The touchscreen frame of a cleaning robot doubles as a pull-up handle, and this is its lower half; 2,000 a year are made. In machine coordinates, the upper half's edge lies at z 679 and spans x 8 to 236 and y ±213. It has a hand opening each side, 32 mm wide, about a line from (54, 169) to (153, 162). A 3 mm steel plate with its underside at z 667 takes the 150 N push of a person walking the machine. It ends at y ±140, short of the hand openings. Two 20 mm tubes run down from it at x 175, y ±93. Eight 3.5 x 16 mm screws join the halves from below through the plate, at (27, 0), (27, ±130), (105, ±133), (214, 0) and (200, ±134). Lowered, the frame lands on two rests at z 660, x 138 to 166, y 181 to 199 on each side.

Steel carries the push from the screws to the tubes, but between the rails outside the hand openings and the screws there is only plastic. Say one hand puts all 150 N on one rail, and the narrow arm in front of the opening takes it in this half alone, 65 mm from its screw: that is 9.75 N m. The arm's two walls, 2.5 x 12 mm and 26 mm apart, have a section modulus of about 710 mm³, so they see about 14 MPa, and PC-ABS yields near 50. So this half can be a hollow tray that fingers close round. I mould it in PC-ABS, tougher than plain ABS for a part that is grabbed and dropped on its rests, with 2.5 mm walls that thicken to about 3.5 mm where they slope in at the foot.

It runs from z 660, where it meets the rests, to 678.6, which leaves a 0.4 mm shadow line under the upper half. The hand openings match those above and widen by nearly 3 mm a side at the foot, so no sharp edge presses on the fingers.

Eight bosses 11.4 mm across rise to the plate. Each screw's seat lies 4.5 mm deep and leaves 2.5 mm of plastic under the head; after the plate, 10.5 mm of screw remain for the upper half. The tubes pass through 20.6 mm holes with 0.3 mm all round, so they load only the plate.

The model, in FreeCAD:

```python
"""Frame foot."""

import math
import FreeCAD as App
import Part
from FreeCAD import Vector

DRAFT = 1
ROUND = 1.5  # inside corners between moulded walls
CLEAR_D = 4
FRAME_PLAN = [(8, 214, 24), (120, 208, 600), (216, 192, 62), (236, 70, 400)]  # (x, y, radius)
FRAME_FOOT = 660
FRAME_SEAM = 679
FRAME_WALL = 2.5
GRIP_ENDS, GRIP_W = ((54, 169), (153, 162)), 32
FRAME_SCREWS = [(27, 0), (27, 130), (105, 133), (214, 0), (200, 134)]
FRAME_PLATE_Z = 667
POST_X = 175
POST_Y = 93
POST_D = 20
SIDES = (-1, 1)
Z = Vector(0, 0, 1)


def both(points):
    """The points and their mirror images across the middle plane."""
    return [(p[0], s * p[1], *p[2:]) for p in points for s in (SIDES if p[1] else (1,))]


def peg(start, way, d, length, taper=0):
    """A cylinder, or a cone that widens by taper degrees a side."""
    if taper:
        return Part.makeCone(d / 2, d / 2 + length * math.tan(math.radians(taper)), length, Vector(*start), way)
    return Part.makeCylinder(d / 2, length, Vector(*start), way)


def stack(outline, levels):
    """A drafted body: outline(inset) gives a wire, levels are (height, inset)."""
    return Part.makeLoft([outline(by).translated(Z * h) for h, by in levels], True, True)


def round_folds(body, low, high):
    """The body with its level edges between two heights rounded."""
    body = body.Solids[0]
    edges = [
        e for e in body.Edges
        if abs(e.Vertexes[0].Z - e.Vertexes[-1].Z) < 1e-4 and low <= e.CenterOfMass.z <= high
    ]
    return body.makeFillet(ROUND, edges)


def stadium(a, b, width):
    """A slot with round ends about the points a and b."""
    a, b = Vector(*a), Vector(*b)
    way = (b - a).normalize() * (width / 2)
    side = Vector(-way.y, way.x, 0)
    return Part.Wire([
        Part.LineSegment(a - side, b - side).toShape(),
        Part.Arc(b - side, b + way, b + side).toShape(),
        Part.LineSegment(b + side, a + side).toShape(),
        Part.Arc(a + side, a - way, a - side).toShape(),
    ])


def frame_outline(by):
    """The rounded plan of the frame, moved in by an inset."""
    corners = FRAME_PLAN + [(x, -y, r) for x, y, r in FRAME_PLAN[::-1]]
    points = [Vector(x, y, 0) for x, y, r in corners]
    arcs = []
    for i, (x, y, r) in enumerate(corners):
        corner = points[i]
        back = (points[i - 1] - corner).normalize()
        ahead = (points[(i + 1) % len(points)] - corner).normalize()
        half = back.getAngle(ahead) / 2
        inward = (back + ahead).normalize()
        centre = corner + inward * (r / math.sin(half))
        reach = r / math.tan(half)
        scale = (r - by) / r
        arcs.append((
            centre + (corner + back * reach - centre) * scale,
            centre - inward * (r - by),
            centre + (corner + ahead * reach - centre) * scale,
        ))
    edges = []
    for i, arc in enumerate(arcs):
        edges.append(Part.Arc(*arc).toShape())
        edges.append(Part.LineSegment(arc[2], arcs[(i + 1) % len(arcs)][0]).toShape())
    return Part.Wire(edges)


def grip(side):
    return lambda by: stadium(*[(x, side * y, 0) for x, y in GRIP_ENDS], GRIP_W - 2 * by)


def frame_foot_body(by):
    top, foot = FRAME_SEAM - 0.4 + by, FRAME_FOOT + by
    body = stack(frame_outline, [(foot, by + 11), (foot + 5 - by / 2, by + 4), (foot + 12 - by, by + 1), (top, by + 0.01)])
    return body.cut([stack(grip(s), [(foot - 0.5, -by - 3), (foot + 3, -by - 0.6), (top + 1, -by)]) for s in SIDES])


def make_frame_foot():
    foot = frame_foot_body(0)
    foot = foot.cut(round_folds(frame_foot_body(FRAME_WALL), FRAME_FOOT, FRAME_PLATE_Z))
    bosses, holes = [], []
    for x, y in both(FRAME_SCREWS):  # sunk screws
        bosses.append(peg((x, y, FRAME_PLATE_Z), -Z, 11.4, FRAME_PLATE_Z - FRAME_FOOT - 1, DRAFT))
        holes += [peg((x, y, FRAME_PLATE_Z - FRAME_WALL), -Z, 7.4, 7, DRAFT), peg((x, y, FRAME_PLATE_Z), -Z, CLEAR_D, 3)]
    holes += [peg((x, y, FRAME_FOOT), Z, POST_D + 0.6, 3) for x, y in both([(POST_X, POST_Y)])]
    return foot.fuse(bosses).removeSplitter().cut(holes).removeSplitter()


result = make_frame_foot()
Part.show(result)
```
